- Keeps dirt out of an open motor connector during transport and storage. It must go on and come off by hand, and not fall off.
- Datum: the end of the connector's nose, measured back along its axis.
- Nose: M12 × 1 thread, Ø12 over the crests, from 0 to 7.6 mm; then a Ø11.2 relief to 9.4 mm, where a Ø13.4 barrel begins.
- A second connector with the same cap lies parallel, 17 mm away between axes. The motor's body is 13.8 mm below the axis. Each connector swivels outward about an upright axis 20.2 mm behind the datum; after a quarter turn the end of its nose is 2.2 mm beyond the body's side.
- The mouth of the nose must be covered completely.
- No load but the pull of the fingers; indoor air.
- 3,000 a year.

Screwing a cap on is slow, so this one pushes over the thread and snaps behind it. LDPE is soft enough to stretch over the crests and spring back.

The bore is 11.9 mm at its closed end, a light grip on the 12 mm thread. Near the mouth a bead narrows it to 11.7 mm and drops into the relief. It stretches by about 3% on the way over. The mouth then opens to 12.3 mm to find the nose. The sleeve ends 0.2 mm short of the barrel, so the nose can seat fully.

A 14.6 mm rim with 25 small notches gives the fingers hold, and leaves 2.4 mm between the two caps. That is too narrow for a finger, and so are the 6.5 mm between rim and body. To pull a cap off, turn its connector a quarter outward first: the whole rim is then beyond the body's side, and can be gripped all round. A lug with a small blind eye stands above the rim, and a broken ring is sunk into the face.

Side slides form the sleeve's outside. They open first, so it can swell as the bead is stripped off the core.

The part in CadQuery (millimetres):

```python
"""Dust cap. Its face lies on z = 0, and its mouth is toward +Z. The end of the nose, the brief's datum, comes at z = 1.4."""

import cadquery as cq
from math import cos, radians, sin, tan

LEAD_IN = 0.3
BARREL_L = 10.8
NOSE_D = 12
NOSE_END = 20.2
RELIEF_L = 1.8
CAP_D, CAP_L, CAP_TOP, CAP_DRAFT = 13.8, 10.6, 1.4, 0.5
CAP_GRIP, CAP_BEAD, CAP_RAMP, CAP_FILLET = 0.1, 0.18, 15, 0.45  # the cap pulls off with about 40 N
RIM_D, RIM_T, RIM_NOTCHES, NOTCH_D = 14.6, 2.2, 25, 0.7
CAP_LUG_W, CAP_LUG_H, CAP_LUG_ANGLE, CAP_EYE_Y, CAP_EYE_D = 4.6, 8.1, 50, 7.1, 1
CAP_RING, CAP_RING_DEPTH, CAP_BRIDGE_W = (6.4, 11.4), 0.2, 3.4


def polar(r, angle):
    return r * cos(radians(angle)), r * sin(radians(angle))


lug = (
    cq.Workplane("XY")
    .polyline([polar(RIM_D / 2, CAP_LUG_ANGLE), (CAP_LUG_W / 2, CAP_LUG_H), (-CAP_LUG_W / 2, CAP_LUG_H), polar(RIM_D / 2, 180 - CAP_LUG_ANGLE)])
    .close()
    .extrude(RIM_T)
)
notches = cq.Workplane("XY").polarArray(RIM_D / 2, 135, 270, RIM_NOTCHES).circle(NOTCH_D / 2).extrude(RIM_T)
body = cq.Workplane("XY", origin=(0, 0, RIM_T)).circle(CAP_D / 2).extrude(CAP_L - RIM_T, taper=CAP_DRAFT)
cap = cq.Workplane("XY").circle(RIM_D / 2).extrude(RIM_T).union(lug).cut(notches).union(body)

# The bore rides on the thread's crests, and a bead snaps into the relief behind them
bore, relief = (NOSE_D - CAP_GRIP) / 2, CAP_TOP + NOSE_END - BARREL_L - RELIEF_L
mouth = bore + (relief - CAP_TOP) * tan(radians(CAP_DRAFT))
inside = (
    cq.Workplane("XZ")
    .polyline([
        (0, CAP_TOP), (bore, CAP_TOP), (mouth, relief), (mouth - CAP_BEAD, relief + CAP_BEAD / tan(radians(CAP_RAMP))),
        ((NOSE_D + LEAD_IN) / 2, CAP_L), (0, CAP_L),
    ])
    .close()
    .revolve(360, (0, 0), (0, 1))
    .edges("<Z")
    .fillet(CAP_FILLET)
)

ring = (
    cq.Workplane("XY")
    .circle(CAP_RING[1] / 2)
    .circle(CAP_RING[0] / 2)
    .extrude(CAP_RING_DEPTH)
    .cut(cq.Workplane("XY").box(CAP_BRIDGE_W, CAP_D, CAP_RING_DEPTH, centered=(True, False, False)))
)
eye = cq.Workplane("XY").center(0, CAP_EYE_Y).circle(CAP_EYE_D / 2).extrude(CAP_TOP)

result = cap.cut(inside).cut(ring).cut(eye)
```
